Inside a spring balancer on a robot arm, this rod pulls a spring plate toward a yoke and so compresses a coil spring. The yoke has an M16 hole 28 mm deep; 579 mm from the yoke's face the rod must seat the plate, which is 12 mm thick with a 16.5 mm hole and is held by an M16 nut 14.8 mm high. On its way the rod slides about 170 mm through a lined bush of 20 mm bore and a rubber wiper, outdoors, with a pull of up to 7.6 kN when the arm overruns its range; 160 rods are needed a year.

The rod is a tension member and a sliding surface at once. I start from ground 42CrMo4 bar of 20 mm, so the long middle needs no turning, and hard-chrome it against rust and wear in the wiper.

Both ends are turned down to 16 mm and threaded M16. The steps they leave are the seats: one meets the yoke, the other the spring plate, and the 579 mm between them sets the spring's position without adjustment.

Each thread runs out into a 13 mm neck, 4 mm long, so yoke and plate bear on a clean shoulder. That neck is the weakest section: 7,600 N on 133 mm² is 57 MPa, which is low for this steel.

The yoke end is 26 mm long and stays clear of the hole's bottom. The other is 32 mm, enough for plate and nut with about 5 mm showing.

The part in CadQuery (millimetres):

```python
"""Pull rod."""

import cadquery as cq

PULL_L = 579

# The half section (r, z), to be revolved about z
profile = [
    (0, -26),
    (6.5, -26), (8, -24.5), (8, -4.5), (7.5, -4),
    (6.5, -4), (6.5, 0),
    (9.5, 0), (10, 0.5), (10, PULL_L - 0.5), (9.5, PULL_L),
    (6.5, PULL_L), (6.5, PULL_L + 4),
    (7.5, PULL_L + 4), (8, PULL_L + 4.5), (8, PULL_L + 30.5), (6.5, PULL_L + 32),
    (0, PULL_L + 32),
]

result = cq.Workplane("XZ").polyline(profile).close().revolve(360, (0, 0, 0), (0, 1, 0))
```
